A fitter turns a stud a quarter turn clockwise, and a pawl on it swings down through the floor of a starter unit's tray into a slot in the cabinet's shelf; 3,000 a year. Seen from the front and measured from the stud's axis, the floor's top is 12 mm below, it is open from 10 mm left to 28 mm right, and the tray's side wall is 19 mm to the left; the pawl lies level to the right when open, reaches 25 mm down when locked, and must stop against the floor both ways. The stud is 6 mm thick with flats 4.6 mm apart, level when open, a spring presses the pawl back onto a lug whose flat face ends 10 mm below the axis, there is 5 mm of room ahead of that face, and a pull on the locked unit puts 150 N on the tip.

The outline does all the work here, so the pawl is a flat piece of 3 mm DC01, laser-cut, tumbled and zinc-plated.

When open, a foot 4 mm wide on the heel stands on the floor, 12 mm below the axis and just left of the opening. The rest of the lower edge is 10 mm below the axis. After a quarter turn that edge faces left and meets the edge of the opening, also 10 mm away, so no separate stop is needed. The foot's corner is 14 mm left and 12 mm down, which is a radius of 18.4 mm, and it passes the side wall with 0.6 mm to spare.

At the lug's lower end the pawl is 17.6 mm wide, and 150 N acts 15 mm beyond: 150 × 15 / (17.6 × 3² / 6) = 85 MPa. At 2 mm thick it would be 192 MPa, and DC01 may yield from 140.

The bore has flats 4.8 mm apart, for 0.1 mm of play a side.

CAD program (CadQuery, mm):

```python
"""Latch pawl."""

import cadquery as cq

SHEET = 2
PLAY = 0.2
LATCH_Z = 14
STUD_D = 6
STUD_FLATS = 4.6
PAWL_T, PAWL_W, PAWL_REACH, PAWL_HEEL = 3, 20, 25, 14

reach = PAWL_REACH
nose = 2

half, floor = PAWL_W / 2, SHEET - LATCH_Z
pawl = (
    cq.Workplane("XY")
    .polyline([
        (-PAWL_HEEL, floor),
        (-half, floor),
        (-half + 2, -half),
        (reach, -half),
        (reach, 4),
        (0, half),
        (-PAWL_HEEL, half),
    ])
    .close()
    .extrude(PAWL_T)
)
pawl = pawl.edges("|Z").edges(">X").edges("<Y").fillet(nose)
pawl = pawl.edges("|Z").edges(">X").edges(">Y").fillet(2)
pawl = pawl.edges("|Z").edges("<X").edges(">Y").fillet(2)

stud = (
    cq.Workplane("XY")
    .circle((STUD_D + PLAY) / 2)
    .extrude(PAWL_T)
    .intersect(
        cq.Workplane("XY").box(2 * STUD_D, STUD_FLATS + PLAY, PAWL_T, centered=(True, True, False))
    )
)

result = pawl.cut(stud)
```
